A toy quadcopter holds its height by a barometric sensor on its flight board. Gusts from the rotors and stray light both upset the reading, so the sensor needs a cover that still lets slow pressure changes through.

- Sensor: 2.5 x 2 mm and 0.95 mm high, standing on a flat board, with its vent in the lid.
- The vent must stay free of adhesive.
- The cover may press on the lid only lightly, as force shifts the reading.
- It has to stay on the board through vibration and crashes.
- Space on the board round the sensor: 10 x 5 mm, with the sensor in its middle. Height up to 10 mm.
- 100,000 a year, placed by hand.

Open-cell foam passes slow changes of pressure, damps gusts and blocks light. The question is how to hold it without closing the vent.

I make it a bridge, 9.2 mm long, 4 mm wide and 4 mm high. Only its two feet are taped to the board, each with about 1.8 mm of flat between its rounded corners. The span between them stays bare, and the sensor breathes through it.

The recess under the span is 3.2 mm wide at its top and flares to 4.2 mm at the board, so it clears the sensor's 2.5 mm side. It is 0.5 mm high against the sensor's 0.95 mm. At 0.8 mm it would squeeze the lid by 0.15 mm, but tape of 0.1 mm under the feet would leave only 0.05 mm of that, and a die cuts soft foam no closer than about 0.25 mm. Many pieces would then stand clear of the lid, and gusts and light would reach the vent through the recess's open ends.

At 0.5 mm, and with the tape, the squeeze is 0.35 mm, or 0.1 to 0.6 mm with the spread of the cut. At most that is a sixth of the 3.5 mm of foam over the lid: about 4 kPa on 5 mm², or 0.02 N, which is still a light touch.

The whole profile, recess included, lies in one plane. It is cut from 4 mm sheet in one stroke of a steel-rule die, with the piece on its side. Corners are rounded by 0.5 mm.

CAD program (FreeCAD, mm):

```python
"""Barometer foam. A bridge of open-cell foam, lying on its side. Only its two feet are taped; the sensor's vent breathes through the bare span."""

import FreeCAD as App
import Part
from FreeCAD import Vector

BARO_FOAM, BARO_RELIEF, PAD_ROUND = (9.2, 4, 4), (3.2, 0.5), 0.5  # the relief clears the sides of the sensor, 2.5 x 2 x 0.95, and is low enough to touch its lid over the feet's tape


def foam_outline():
    """The corners of the barometer's foam, seen from the side."""
    a, high, b, relief = BARO_FOAM[0] / 2, BARO_FOAM[1], BARO_RELIEF[0] / 2, BARO_RELIEF[1]
    return [(-a, 0), (-b - 0.5, 0), (-b, relief), (b, relief), (b + 0.5, 0), (a, 0), (a, high), (-a, high)]


points = [Vector(x, y, 0) for x, y in foam_outline()]
outline = Part.Face(Part.makePolygon(points + points[:1]))
part = outline.extrude(Vector(0, 0, BARO_FOAM[2]))
corners = [e for e in part.Edges if abs(e.CenterOfMass.z - BARO_FOAM[2] / 2) < 0.01]

result = part.makeFillet(PAD_ROUND, corners)
Part.show(result)
```
